- This wheel turns the rubber track at one end of a crawler mower's track beam.
- Datum: the middle of its axle. The track's running face lies 86 mm away.
- It runs between two rows of rubber guide lugs, 36 mm apart at their roots, and through a 40 mm wide slot in the beam's back.
- It turns on two sealed ball bearings, 20 x 47 x 14 mm. Their inner rings stand still, held 22 mm apart by a spacer.
- The beam's flanges are 95 mm apart inside. Its back is 54 mm above the axle.
- Load: 1.9 kN of weight, and 1.6 kN of pull in each of the two runs of track that meet at the wheel, up to about 4 kN in all. Speed about 115 rpm.
- Mud, grit and water.
- Yearly need: 1200.

At 1200 a year, a sand casting in grey iron gives rim, web and hub in one piece for the price of a pattern. The wheel parts on its middle plane, and the hub and the rim's inside have 2 degrees of draft. A core forms the bore. A straight outside on the rim would tear the sand as the pattern is drawn, so it has 2 degrees too, falling from 86 mm radius at the middle plane to 85.5 mm at each edge.

The rim is 30 mm wide, which leaves 3 mm to each row of lugs and 5 mm to the slot's sides. It is 12 mm thick at the middle plane and 11 mm at its edges, on a 10 mm web. The 68 mm hub stays 20 mm under the beam's back.

The outer rings turn with the wheel while the load stands still, so they must not creep. Their seat is turned to 46.98 mm for a press fit. A 41 mm lip stops the bearings at one end and a circlip groove holds them at the other, so both go in from one side. The seat is masked when the wheel is painted.

The model, in build123d:

```python
"""Idler."""

import math
from build123d import *

LEAD_IN = 0.5  # chamfer on bores and shaft ends
PRESS = 0.02  # a bearing's seat is so much under its outer ring
DRAFT = 2  # degrees, on sand castings
IDLER_R = 86
WHEEL_BEARING, WHEEL_CLIP = (20, 47, 14), (49.5, 1.85, 1.75)  # bore, outside, width; groove, its width, ring
WHEEL_SEAT = WHEEL_BEARING[1] - PRESS
WHEEL_W, WHEEL_RIM, WHEEL_WEB, WHEEL_HUB_D, WHEEL_HUB_L, WHEEL_LIP_D = 30, 12, 10, 68, 62, 41
SPACER_L = 22


def outline(corners):
    """A polygon; a corner (u, v, radius) is rounded."""
    with BuildSketch() as flat:
        Polygon(*[c[:2] for c in corners], align=None)
        for u, v, *radius in corners:
            if radius and radius[0]:
                fillet(flat.vertices().sort_by_distance((u, v, 0))[0], radius[0])
    return flat.sketch


def turned(profile):
    """A half section (radius, z, corner radius) revolved about z."""
    with BuildPart() as part:
        with BuildSketch(Plane.XZ):
            add(outline(profile))
        revolve(axis=Axis.Z)
    return part.part


def slope(rise):
    return rise * math.tan(math.radians(DRAFT))


def wheel_half(radius, hub_end):
    """A cast wheel's face from the hub's end to the rim's corner."""
    hub, inside, web, rim = WHEEL_HUB_D / 2, radius - WHEEL_RIM, WHEEL_WEB / 2, WHEEL_W / 2
    return [(hub - slope(hub_end - web), hub_end, 0), (hub, web, 5), (inside, web, 4), (inside + slope(rim - web), rim, 2)]


radius = IDLER_R

end, rim, seat, lip, e = WHEEL_HUB_L / 2, WHEEL_W / 2, WHEEL_SEAT / 2, WHEEL_LIP_D / 2, LEAD_IN
stop, (groove, wide, _) = SPACER_L / 2 + WHEEL_BEARING[2], WHEEL_CLIP
face = wheel_half(radius, end) + [(radius - slope(rim) - 1, rim, 0), (radius - slope(rim - 1), rim - 1, 0)]  # the rim's outside has draft too
bore = [(lip, -end), (lip, -stop), (seat, -stop), (seat, stop), (groove / 2, stop), (groove / 2, stop + wide), (seat, stop + wide), (seat, end - e), (seat + e, end)]

result = turned(bore + face + [(radius, 0)] + [(r, -z, f) for r, z, f in face[::-1]])
```
